Two windings of an isolating transformer lie one over the other, 400 V inside and 230 V outside. Your part separates them, and must pass a 4 kV test.

From the coil's axis, the inner winding measures 72.6 mm wide and 94 mm deep. Its front and back are bowed to 150 mm radius and its corners rounded to 11.5 mm. The bobbin's flanges are 69.5 mm apart. Both windings stop 6 mm short of each flange, and that space is filled with insulation. The surface path between them must be at least 12.6 mm.

The outer winding is wound directly on your part under tension. Space in the core's window is tight: allow no more than 1 mm a side. The coil runs above 100 °C and is soaked in resin afterwards. Yearly need: 10,000.

Several layers of polyester tape, wound on the coil machine straight after the inner winding, suit this better than a moulded sleeve. Tape follows the bowed faces and corners without a gap, and does not have to pass over the bobbin's flanges.

The barrier runs the full 69.5 mm from flange to flange. Any path along the surfaces must then climb one 6 mm margin, cross the barrier's edge and descend the other. With a thickness of 0.6 mm that makes 6 + 0.6 + 6 = 12.6 mm, the required value with nothing spare. If the barrier stopped short of the flange, the path would shorten at once.

At 0.6 mm it uses little of the window, and several layers mean that one flaw in the tape does not go right through. The 4 kV test on the finished coil has to confirm it.

The part in build123d (millimetres):

```python
"""Barrier."""

from build123d import *

BOBBIN_H = 74.5
FLANGE_T = 2.5
PRIMARY_SECTION = (72.6, 94, 150, 11.5)  # the inner winding: width, depth, radius of the bowed faces, corner radius
BARRIER_T = 0.6
SLEEVE_ROOM = 3  # room for a sleeved lead; none passes through the barrier
COIL_H = BOBBIN_H - 2 * FLANGE_T


def coil_section(width, depth, bow, corner, tape=0):
    """A winding lies flat in the core's windows and bows out in front and behind."""
    with BuildSketch() as section:
        Rectangle(width + 2 * tape, 2 * depth)
        for side in (-1, 1):
            with Locations((0, side * (bow - depth / 2))):
                Circle(bow + tape, mode=Mode.INTERSECT)
        fillet(section.vertices(), corner + tape)
    return section.sketch


outside = coil_section(*PRIMARY_SECTION, BARRIER_T)
inside = coil_section(*PRIMARY_SECTION)
height = COIL_H
leads = ()

# the layers of tape are drawn as one solid
with BuildPart() as ring:
    with BuildSketch():
        add(outside)
        add(inside, mode=Mode.SUBTRACT)
        for place in leads:
            with Locations(place):
                Circle(SLEEVE_ROOM / 2, mode=Mode.SUBTRACT)
    extrude(amount=height)

result = ring.part
```
